- Half of a ring that closes round a patient's leg and carries motor-driven struts and bone pin clamps. Two halves make a ring; 40 halves a year.
- Datum: ring centre and middle plane, 0° at a strut station.
- Strut joints: 8 mm shoulder screws on a 260 mm circle, in pairs 8° either side of 0°, 60°, 120° and so on. A cable tie goes through the middle of a station.
- Each joint screw's shoulder reaches 6.4 mm into the ring from outside; the joint's pilot reaches 3 mm in from the other face.
- Pin clamps: 7.95 mm spigots on a 220 mm circle, every 10°.
- Closing screws: 8 mm shoulder, 8.4 mm deep in the ring, on the same circle at −10° and 170°.
- Load: up to 450 N from each strut, 24 mm off the middle plane.
- Keep free: 190 mm inside. Outer limit: 330 mm.
- Wiped with disinfectant.

The joint screw and pilot together fill 9.4 mm of hole, so the plate is 9.9 mm thick and the screw still clamps. I use 7075 for strength at low mass, hard anodised against disinfectant. The blank is laser cut, then milled from both sides. All 28 holes are reamed in one set-up, because their places set the struts' geometry; they are cut to 8.03 mm, since the coating closes them to 8 H7.

The band runs from 200 to 240 mm. Three tabs, 58 mm wide, reach out to 280 mm and carry the strut holes, so the band stays narrow between them. Each end has a tongue of half thickness, 24 mm long round a closing screw. One tongue is the upper half and the other the lower, so the same piece turned by 180° completes the ring. The laps stay in the band, so every tab and its struts belong to one half.

The part in CadQuery (millimetres):

```python
"""Half ring. Half a fixator ring with three whole tabs and a half lap at each end. Two close round the limb on two screws; the struts are bolted on afterwards."""

import math
import cadquery as cq

RING_BORE, RING_BAND, RING_OVER_TABS = 200, 240, 280
RING_THICK = 9.9
TABS, TAB_WIDTH, TAB_CORNER, TAB_ROOT = 6, 58, 5, 3.5
RING_HOLE, RING_EDGE = 8.03, 0.4  # 8 H7 once anodised
BAND_HOLES, BAND_CIRCLE = 36, 220
TAB_CIRCLE, TAB_STEP = 260, 8
LAP_AT, LAP_LONG, LAP_PLAY = -10, 24, 0.05
LAP_REACH, LAP_CORNER = 122, 3.5  # the lap lies in the band only, so that each tab and its struts belong to one half
TAB_PITCH = 360 / TABS
FACE = RING_THICK / 2
LAP_PLANE = cq.Plane(
    origin=(0, 0, 0),
    xDir=(math.cos(math.radians(LAP_AT)), math.sin(math.radians(LAP_AT)), 0),
    normal=(0, 0, 1),
)


def on_circle(edge, diameter):
    center = edge.Center()
    return abs(math.hypot(center.x, center.y) - diameter / 2) < 0.01


def whole_ring():
    """The whole ring: a band with six tabs."""
    ring = cq.Workplane("XY").circle(RING_BAND / 2).extrude(FACE, both=True)
    for tab in range(TABS // 2):  # each bar makes two opposite tabs
        bar = cq.Workplane("XY").box(RING_OVER_TABS + 2, TAB_WIDTH, RING_THICK)
        ring = ring.union(bar.rotate((0, 0, 0), (0, 0, 1), tab * TAB_PITCH))
    ring = ring.intersect(cq.Workplane("XY").circle(RING_OVER_TABS / 2).extrude(RING_THICK, both=True))
    ring = (
        ring.edges("|Z")
        .filter(lambda e: on_circle(e, RING_OVER_TABS) and abs(e.Center().y) > 1)
        .fillet(TAB_CORNER)
    )
    ring = ring.edges("|Z").filter(lambda e: on_circle(e, RING_BAND)).fillet(TAB_ROOT)
    return ring.cut(cq.Workplane("XY").circle(RING_BORE / 2).extrude(RING_THICK, both=True))


def lap_room():
    """Where the other half's tongue lies at the first lap."""
    return (
        cq.Workplane(LAP_PLANE)
        .center(LAP_REACH - LAP_LONG, -LAP_LONG / 2)
        .rect(2 * LAP_LONG, 2 * LAP_LONG)
        .extrude(-RING_THICK)
        .edges("|Z")
        .fillet(LAP_CORNER)
    )


def half_ring():
    """One half with both tongues. The tab at the second lap belongs to the other half."""
    half = (
        cq.Workplane(LAP_PLANE)
        .center(-LAP_REACH + LAP_PLAY, -LAP_LONG / 2 + LAP_PLAY)
        .box(RING_OVER_TABS, RING_OVER_TABS, 2 * RING_THICK, centered=(False, False, True))
        .edges("|Z")
        .fillet(LAP_CORNER)
    )
    return whole_ring().intersect(half)


def hole_at(circle, angle):
    return circle / 2 * math.cos(math.radians(angle)), circle / 2 * math.sin(math.radians(angle))


HALF_HOLES = [*(hole_at(BAND_CIRCLE, LAP_AT + k * 360 / BAND_HOLES) for k in range(BAND_HOLES // 2 + 1)),
              *(hole_at(TAB_CIRCLE, tab * TAB_PITCH + k * TAB_STEP) for tab in range(TABS // 2) for k in (-1, 0, 1))]

holes = cq.Workplane("XY").pushPoints(HALF_HOLES).circle(RING_HOLE / 2).extrude(RING_THICK, both=True)
second_lap = (
    cq.Workplane(LAP_PLANE)
    .center(-RING_OVER_TABS / 4, -LAP_LONG / 2)
    .rect(RING_OVER_TABS / 2, 2 * LAP_LONG)
    .extrude(RING_THICK)
)

result = (
    half_ring()
    .cut(holes)
    .faces("|Z")
    .edges()
    .chamfer(RING_EDGE)
    .cut(lap_room())
    .cut(second_lap)
)
```
